Design the moving hot bar of a pouch sealer: 250 °C at most, even along a 200 mm seam.

Datum: centre of its back; x to the right, y towards the operator, z towards the seam.
- Seam centre at y = 7; soft strip 204 mm long, face 6 mm wide at z = 25, dovetail foot 2 mm high with 60° flanks
- Heater 10 x 200 mm and thermal fuse 4 x 20 mm from the right end; M6 sensor with 3 x 25 mm probe from the left
- Back rests on 20 mm long pads at x = ±58, held by M4 shoulder screws at (±58, ±7.5)
- 4 mm dowels enter 4 mm at (-23.5, 0) and (80, 0); the bar must be free to grow
- Earth screw M4
- A keeper on the right end shuts the fuse in, held by an M3 screw at y = -3, z = 4

It presses with 853 N. A dead heater must come out. 300 a year.

Evenness points to copper. The body is 206 x 24 x 22 mm, with a nose 10 mm wide and 2 mm high at y = 7. The nose's dovetail has a 5.8 mm mouth, which pinches the 6 mm strip. It runs out at both ends so the cutter can pass, and a washer on an M3 screw shuts each end.

The heater bore goes right through, so a dead cartridge can be driven out. A set screw from the front holds its end. The sensor hole lies 10 mm from the heater's axis, leaving 2 mm of copper beside the M6 thread. The screw holes in the back pass beside the heater bore with about 0.9 mm of wall.

One dowel has a round seat and the other an 8 mm long slot, so the bar grows from one point. It is milled, deep drilled and nickel plated against oxidation.

The model, in build123d:

```python
"""Upper jaw. Built back down, and turned over in the machine, so that FRONT (-y) comes to face the rear."""

import math
from build123d import *

PITCH = {3: 0.5, 4: 0.7, 5: 0.8, 6: 1, 8: 1.25, 10: 1.5, 12: 1.75}
SIDES = (-1, 1)
WIDE_WASHER = (3.2, 9, 0.8)  # ISO 7093
SEAL_W = 6
JAW_L, JAW_W, JAW_H, RIB_H = 206, 24, 22, 2
STRIP_H = 3
NOSE_W = 10
STRIP_SQUEEZE = 0.2
SEAL_AHEAD = (JAW_W - NOSE_W) / 2  # the nose, RIB_H high, stands at the jaw's front, so that the seam lies close to the cell
DOVETAIL = 60  # the groove's flanks keep the strip in when it swells, or sticks to a pouch
STRIP_STOP = (SEAL_AHEAD, JAW_H + RIB_H - WIDE_WASHER[1] / 2)  # a wide washer shuts each end of the groove
JAW_SCREW_X, JAW_SCREW_Y = 58, 7.5  # where an evenly loaded bar on two supports bends least
JAW_SPOTS = [(i * JAW_SCREW_X, j * JAW_SCREW_Y) for i in SIDES for j in SIDES]
JAW_THREAD = 10
DOWEL_PILOT = 3.8
DOWEL_FREE = 4.03
DOWEL_SPOTS, DOWEL_SLOT = [(-23.5, 0), (80, 0)], (8, 4.05)  # a jaw is fixed at the first, and grows along a slot at the second
DOWEL_IN_JAW = 4
JAW_DOWEL_SEAT = DOWEL_IN_JAW + 1
REAMER_RUN_OUT = 0.6  # a dowel's seat is drilled so much deeper than it is reamed
HEATER_D = 10
HEATER_UP = 13
HEATER_SCREW_X = 97
PROBE_Y = 6
PROBE_UP = 5
PROBE_L = 25
PROBE_HOLE = 3.2
PROBE_THREAD = 8
FUSE_L = 20
FUSE_HOLE = 4.1
KEEPER_SCREW = (-3, 4)
END_THREAD = 7  # of the M3 holes in the jaws' ends
JAW_EARTH_X = 93
LOW = (Align.CENTER, Align.CENTER, Align.MIN)
HIGH = (Align.CENTER, Align.CENTER, Align.MAX)
UP, DOWN = Rot(0, 0, 0), Rot(180, 0, 0)
FRONT, REAR = Rot(90, 0, 0), Rot(90, 180, 0)
SIDEWAYS = {-1: Rot(0, -90, 0), 1: Rot(0, 90, 0)}


def at(x, y, z, facing=UP, turn=0):
    return Pos(x, y, z) * facing * Rot(0, 0, turn)


def block(x, y, z0, z1, mode=Mode.ADD):
    with Locations((0, 0, z0)):
        Box(x, y, z1 - z0, align=LOW, mode=mode)


def bore(d, depth):
    Cylinder(d / 2, depth, align=HIGH, mode=Mode.SUBTRACT)


def counterbore(d, depth, sink_d, sink):
    bore(d, depth)
    bore(sink_d, sink)


def tap_drill(d):
    return round(d - PITCH[d], 1)


def pilot_depth(d, depth):
    """A blind hole is drilled three pitches deeper than its thread."""
    return depth + 3 * PITCH[d]


def blind_thread(d, depth):
    counterbore(tap_drill(d), pilot_depth(d, depth), d, depth)


def dowel_seat(depth):
    counterbore(DOWEL_PILOT, depth + REAMER_RUN_OUT, DOWEL_FREE, depth)


def flank_threads(rear):
    """The M4 for the earth screw, its spare and the heater's set screw, as x and side; rear is the sign of y on the machine's rear side."""
    return [(JAW_EARTH_X, rear), (-JAW_EARTH_X, rear), (HEATER_SCREW_X, -rear)]


def jaw_bores(rear):
    """The holes for heater, sensor, fuse, dowels and screws; the jaw's back lies on z = 0."""
    with Locations(at(JAW_L / 2, 0, HEATER_UP, SIDEWAYS[1])):
        bore(HEATER_D, JAW_L)  # H7, right through so that a dead heater can be driven out
    with Locations(at(-JAW_L / 2, PROBE_Y, PROBE_UP, SIDEWAYS[-1])):
        bore(PROBE_HOLE, PROBE_L)
        blind_thread(6, PROBE_THREAD)  # M6 thermocouple
    with Locations(at(JAW_L / 2, PROBE_Y, PROBE_UP, SIDEWAYS[1])):
        bore(FUSE_HOLE, FUSE_L)
    with Locations(at(JAW_L / 2, *KEEPER_SCREW, SIDEWAYS[1])):
        blind_thread(3, END_THREAD)
    with Locations(*[at(x, y, 0, DOWN) for x, y in JAW_SPOTS]):
        blind_thread(4, JAW_THREAD)
    with Locations(at(*DOWEL_SPOTS[0], 0, DOWN)):
        dowel_seat(JAW_DOWEL_SEAT)
    with BuildSketch(mode=Mode.PRIVATE) as slot:
        with Locations(DOWEL_SPOTS[1]):
            SlotOverall(*DOWEL_SLOT)
    extrude(slot.sketch, JAW_DOWEL_SEAT, mode=Mode.SUBTRACT)
    facing = {-1: FRONT, 1: REAR}
    with Locations(*[at(x, s * JAW_W / 2, HEATER_UP, facing[s]) for x, s in flank_threads(rear)]):
        bore(4, JAW_W / 2)


def strip_section(width):
    """A dovetail foot on z = 0, under a face of that width."""
    half = [(width / 2 + RIB_H / math.tan(math.radians(DOVETAIL)), 0), (width / 2, RIB_H), (width / 2, STRIP_H)]
    return half + [(-y, z) for y, z in reversed(half)]


STRIP_STOP_PLACES = [at(s * JAW_L / 2, *STRIP_STOP, SIDEWAYS[s]) for s in SIDES]

with BuildPart() as jaw:
    block(JAW_L, JAW_W, 0, JAW_H)
    with Locations((0, SEAL_AHEAD)):
        block(JAW_L, NOSE_W, JAW_H, JAW_H + RIB_H)
    with BuildSketch(Plane.YZ.shift_origin((0, SEAL_AHEAD, JAW_H))):
        Polygon(*strip_section(SEAL_W - STRIP_SQUEEZE), align=None)
    extrude(amount=JAW_L / 2, both=True, mode=Mode.SUBTRACT)
    with Locations(*STRIP_STOP_PLACES):
        blind_thread(3, END_THREAD)
    jaw_bores(-1)

result = jaw.part
```
